This plate joins a robot's lift to the turntable above it. Datum: centre of its underside, x forward, y left, z up. 200 a year; keep it light.

- Above: turntable spacer with a 115 mm spigot, twelve M8 from below on a 139 circle. On the spacer sits a bearing, whose outer ring, 240 mm across, turns 3 mm above the plate. A camera looks up through the middle.
- Guide posts at (±85, ±122): 40 mm, with 25 mm spigots 24 long, tapped M12; 50 mm washers on top.
- Lift tubes at (±112, 0): 62 mm, with 60 mm spigots that reach z = 2, four M6 on a 49 circle. Inside them, lowered screw ends reach z = 14 at 36 mm diameter and z = 22 at 13 mm.
- Turning gearbox at (-156, -90): 80 mm body, 60 mm pilot 10 long, four M6 on 70. A guard over it takes three M4 on 72.
- M12 sensor at (0, 130), with a 17 mm nut.

Load: 6.1 kN down, up to 80 mm off centre, and 650 N m of tipping in a stop.

Bending is slight: at worst one tube pushes with 8 kN, 42 mm from the bearing's screws. By there the push has spread over some 135 mm of the plate's width, and 340 N m over a section of 135 x 25 is some 24 MPa. The post spigots set the thickness. They need 24 mm of bore to stand upright, so the plate is 25, and aluminium keeps it light.

The outline is a tight band round the posts, the front tube and the gearbox. A plasma-cut blank is faced and milled all round. The seats of posts, tubes and gearbox are cut from below in one set-up, because posts and tubes must stand parallel or the lift binds.

The gearbox sits in an 82 mm pocket under a 10 mm web, which matches its pilot; the sensor has a similar pocket. Over each tube a 38 mm recess, 17 deep, and a 20 mm through hole clear the screw ends. The tubes' M6 screws are countersunk on top. Anodising finishes it.

The model, in FreeCAD:

```python
"""Lift plate."""

import math
import FreeCAD as App
import Part
from FreeCAD import Vector

CLEAR = {3: 3.4, 4: 4.5, 5: 5.5, 6: 6.6, 8: 9, 10: 11, 12: 13.5}
SINK = {6: 13.44, 8: 17.92}  # ISO 10642 heads


def polar(r, angles, at=(0, 0)):
    return [(at[0] + r * math.cos(math.radians(a)), at[1] + r * math.sin(math.radians(a))) for a in angles]


def grid(x, y, at=(0, 0)):
    return [(at[0] + i * x, at[1] + j * y) for i in (-1, 1) for j in (-1, 1)]


def both(points):
    """The points, and the same half a turn about the origin."""
    return [*points, *((-x, -y) for x, y in points)]


def moved(points, at, origin=(0, 0)):
    return [(x + at[0] - origin[0], y + at[1] - origin[1]) for x, y in points]


CORNERS = (45, 135, 225, 315)
SCREW_X = 112
SCREWS = both([(SCREW_X, 0)])
PLATE_T = 25
PLATE_WEB = 10
TUBE_PILOT, TUBE_POCKET, TUBE_ROOM, TUBE_VENT = 60, 2, 17, 20  # the nut tubes stand in pockets under the lift plate; TUBE_ROOM: for the screw's stop
TUBE_BORE = 38
TUBE_HOLES = polar(24.5, CORNERS)
GUIDES = grid(85, 122)
GUIDE_SPIGOT = 25
WASHER_D = 50
GEARBOX_HOLES = polar(35, CORNERS)
SLEW_D = 115
SLEW_INNER = polar(69.5, range(0, 360, 30))
MODULE = 3
GEAR_TEETH = 96
PINION_TEETH = 24
PINION_ANGLE = 210
TURN_PILOT = 60
TURN_POCKET = 82
PINION = polar(MODULE * (GEAR_TEETH + PINION_TEETH) / 2, [PINION_ANGLE])[0]
GUARD_HOLES = polar(36, (90, 180, 270))
HOME = (0, 130)
HOME_POCKET = 28


def hull(circles, grown=0):
    """The outline anticlockwise round circles of (centre, radius), grown by so much. One of negative radius dents it."""
    sides = []
    for (a, r1), (b, r2) in zip(circles, circles[1:] + circles[:1]):
        sides.append(math.degrees(math.atan2(b[1] - a[1], b[0] - a[0]) + math.asin((r1 - r2) / math.dist(a, b))) - 90)
    arcs = []
    for (centre, r), one, two in zip(circles, sides[-1:] + sides[:-1], sides):
        turn = (two - one + 180) % 360 - 180
        arcs.append([Vector(x, y, 0) for x, y in polar(r + grown, (one, one + turn / 2, two), centre)])
    edges = []
    for arc, following in zip(arcs, arcs[1:] + arcs[:1]):
        edges.append(Part.Arc(*arc).toShape())
        edges.append(Part.LineSegment(arc[2], following[0]).toShape())
    return Part.Face(Part.Wire(edges))


def lift_outline(gap):
    """The lift plate in plan, round the posts, the front nut tube and the turntable's motor, grown by the gap."""
    posts = [(GUIDES[k], WASHER_D / 2 + 3) for k in (0, 2, 3, 1)]
    return hull([*posts[:2], (SCREWS[0], TUBE_PILOT / 2 + 6), *posts[2:], (PINION, TURN_POCKET / 2 + 6)], gap)


def holes(places, d, depth=PLATE_T):
    """Holes up from the underside."""
    return [Part.makeCylinder(d / 2, depth, Vector(x, y, 0)) for x, y in places]


plate = lift_outline(0).extrude(Vector(0, 0, PLATE_T))
for places, d in (([(0, 0)], SLEW_D), (SLEW_INNER, CLEAR[8]), (GUIDES, GUIDE_SPIGOT), (moved(GEARBOX_HOLES, PINION), CLEAR[6]), (moved(GUARD_HOLES, PINION), 4)):
    plate = plate.cut(holes(places, d))

plate = plate.cut(holes(SCREWS, TUBE_VENT))
plate = plate.cut(holes(SCREWS, TUBE_BORE, TUBE_ROOM))
plate = plate.cut(holes(SCREWS, TUBE_PILOT, TUBE_POCKET))

sink_depth = (SINK[6] - CLEAR[6]) / 2  # 90 degree heads
for screw in SCREWS:
    places = moved(TUBE_HOLES, screw)
    plate = plate.cut(holes(places, CLEAR[6]))
    plate = plate.cut([Part.makeCone(CLEAR[6] / 2, SINK[6] / 2, sink_depth, Vector(x, y, PLATE_T - sink_depth)) for x, y in places])

for place, d, pocket in ((PINION, TURN_PILOT, TURN_POCKET), (HOME, 12, HOME_POCKET)):
    plate = plate.cut(holes([place], d))
    plate = plate.cut(holes([place], pocket, PLATE_T - PLATE_WEB))

result = plate.removeSplitter()
Part.show(result)
```
